Position light for a drone: this piece brings the green light of a small lamp inside a motor pod to the outside.
- The pod is a drum of 100 mm diameter with a 2.5 mm wall. An 8 mm hole passes through the wall, radially.
- The lamp sits inside, on a round board of 41 mm radius; the piece must stay clear of that radius.
- Along the drum's axis, the motor begins 9.5 mm from the hole's centre on one side. On the other side a second lamp's hole is 29 mm away.
- The light should be seen from ahead and from both sides.
- Rain must not enter by the hole.
- Needed: 400 a year.

To be seen from the sides, the light has to spread round the drum, so the lens is a curved band 48 mm wide at its broad edge, 38 at the other and 13 mm high. Its back follows the drum with 0.05 mm for adhesive, and bonding over that whole area closes the hole against rain.

A round peg of 7.8 mm is part of the lens. It passes through the 8 mm hole to a radius of 42 mm, 1 mm short of the board's edge, and leads the lamp's light into the band. It also places the lens while the adhesive sets.

The front is curved more tightly than the drum, so the band is 5 mm thick in the middle and thins toward its ends. Tinted resin gives the colour without a filter, but it must be lightly milky, not clear. In clear resin, light that enters by the peg's flat end runs at most 42° off the peg's axis. It then meets the front within 3.9 + 5 x tan 42° = 8.4 mm of the middle and leaves there, so the band's ends would stay dark and no light would go squarely to the sides. Lightly milky resin scatters part of it along the band to its ends, 24 mm from the middle. Dense milk would not do, for the peg is of the same resin and would lose the light through its sides. If light runs 25 mm on average before it is scattered, the peg's 8 mm scatter only 1 - e^(-8/25) = 27% of it. How bright the sides then are is still open: try one print with the lamp, seen from ahead and squarely from both sides, before ordering the rest. Printing makes peg and band in one piece with no mould.

CAD program (CadQuery, mm):

```python
"""Green lens."""

import cadquery as cq

POD_D = 100
LENS_H = 13
LENS_PIPE = 8

lens = (
    cq.Workplane("YZ", origin=(POD_D / 4, 0, 0))
    .polyline([(-19, -LENS_H / 2), (19, -LENS_H / 2), (24, LENS_H / 2), (-24, LENS_H / 2)])
    .close()
    .extrude(POD_D / 2)
    .intersect(cq.Workplane("XY").center(13, 0).circle(42).extrude(LENS_H, both=True))
    .cut(cq.Workplane("XY").circle(POD_D / 2 + 0.05).extrude(LENS_H, both=True))
)

# light pipe
pipe = (
    cq.Workplane("YZ", origin=(POD_D / 2 + 1, 0, 0))
    .circle((LENS_PIPE - 0.2) / 2)
    .extrude(-9)
)

result = lens.union(pipe)
```
